At each upper outer corner a catch net is held out by a steel rod. The rod's tip has to be caught by something that stays on the net.

1. Rod: 8 mm diameter, straight over its last 235 mm, with a plain sawn end. It is pushed in by hand.
2. The rod runs parallel to the netting, behind it. Its far side is 11.2 mm from the netting's rear face.
3. The tip must not push through or slip out sideways while the net pulls on it with about 10 N.
4. The netting has an 18 mm mesh and is made up in our sewing room.
5. The net is folded and opened often, indoors.
6. Two per net, 6,000 a year.

A single strip folded over the rod's tip puts unbroken cloth, not a seam, where the sawn end presses. It is 1 mm polyester cloth, 26 mm wide and about 138 mm long, cut with a hot knife round a template, so that every piece folds to the same size and its melted edges do not fray toward the seams.

Each leg is 60 mm long and lies along the rod's straight end. One ply lies on the netting and is sewn to it. The other passes behind the rod. With 1 mm of cloth against the netting, 10.2 mm remains to the rod's far side, so the fold's inside radius is 5.1 mm and the rod is not pulled out of line.

The two plies are stitched together along both edges. An 8 mm rod needs 12.6 mm of flat width between the seams, half its circumference. The 26 mm strip leaves over 6 mm on each side for stitching.

The part in build123d (millimetres):

```python
"""Corner pocket."""

import math
from build123d import *

HUB_Y = -54
HUB_T = 3
ROD_D = 8
UPRIGHT_Y = HUB_Y - ROD_D / 2
DIAGONAL_PIVOT = (58, 840)
DIAGONAL_RISE = 34.5
CRADLE_T = 2
CRADLE_PLAY = 0.4
CLOTH = 1
SLEEVE_W = 26
POCKET_L = 60


def polar(r, angle, x=0, y=0):
    return x + r * math.cos(math.radians(angle)), y + r * math.sin(math.radians(angle))


def walk(path, side=0.0, grow=0.0):
    """Edges in XZ along a path of lengths and (angle, radius), from the origin toward +X; side shifts them to the left, grow widens each radius."""
    here, heading, edges = Vector(0, 0, 0), 0.0, []
    left = lambda a: Vector(-math.sin(a), 0, math.cos(a))
    for step in path:
        if isinstance(step, tuple):
            turn, radius = math.radians(step[0]), math.copysign(step[1] + grow, step[0])
            centre = here + left(heading) * radius
            edges.append(Edge.make_three_point_arc(*[centre - left(heading + turn * f) * (radius - side) for f in (0, 0.5, 1)]))
            heading += turn
            here = centre - left(heading) * radius
        else:
            ahead = here + Vector(math.cos(heading), 0, math.sin(heading)) * step
            edges.append(Edge.make_line(here + left(heading) * side, ahead + left(heading) * side))
            here = ahead
    return edges


def folded(path, thickness, width):
    """A strip that starts flat on z = 0 and is folded along a path with inside radii."""
    under, over = (walk(path, side, thickness / 2) for side in (-thickness / 2, thickness / 2))
    ends = [Edge.make_line(under[0] @ 0, over[0] @ 0), Edge.make_line(under[-1] @ 1, over[-1] @ 1)]
    extrude(Pos(0, -width / 2, thickness / 2) * Face(Wire(under + over + ends)), width, dir=(0, 1, 0))


def seat(at, out, across=None):
    return Location(Plane(at, x_dir=across, z_dir=out))


def rod_pivot(d, at, rise, side):
    """The pivot at the rod's other end: X along the rod, Z toward the netting."""
    x, z = polar(1, rise)
    return seat((side * at[0], HUB_Y + HUB_T + CRADLE_T + (d + CRADLE_PLAY) / 2, at[1]), (0, -1, 0), (side * x, 0, z))


SIDES = (1, -1)
DIAGONAL_PIVOTS = [rod_pivot(ROD_D, DIAGONAL_PIVOT, DIAGONAL_RISE, side) for side in SIDES]
BACK_Y = UPRIGHT_Y + ROD_D / 2 + 1.5 * CLOTH  # middle of the netting's thickness


def cloth_strip(path, width):
    with BuildPart() as strip:
        folded(path, CLOTH, width)
    return strip.part


POCKET_R = (DIAGONAL_PIVOTS[0].position.Y + ROD_D / 2 - BACK_Y - 1.5 * CLOTH) / 2
CORNER_POCKET = ([POCKET_L, (180, POCKET_R), POCKET_L], SLEEVE_W)

result = cloth_strip(*CORNER_POCKET)
```
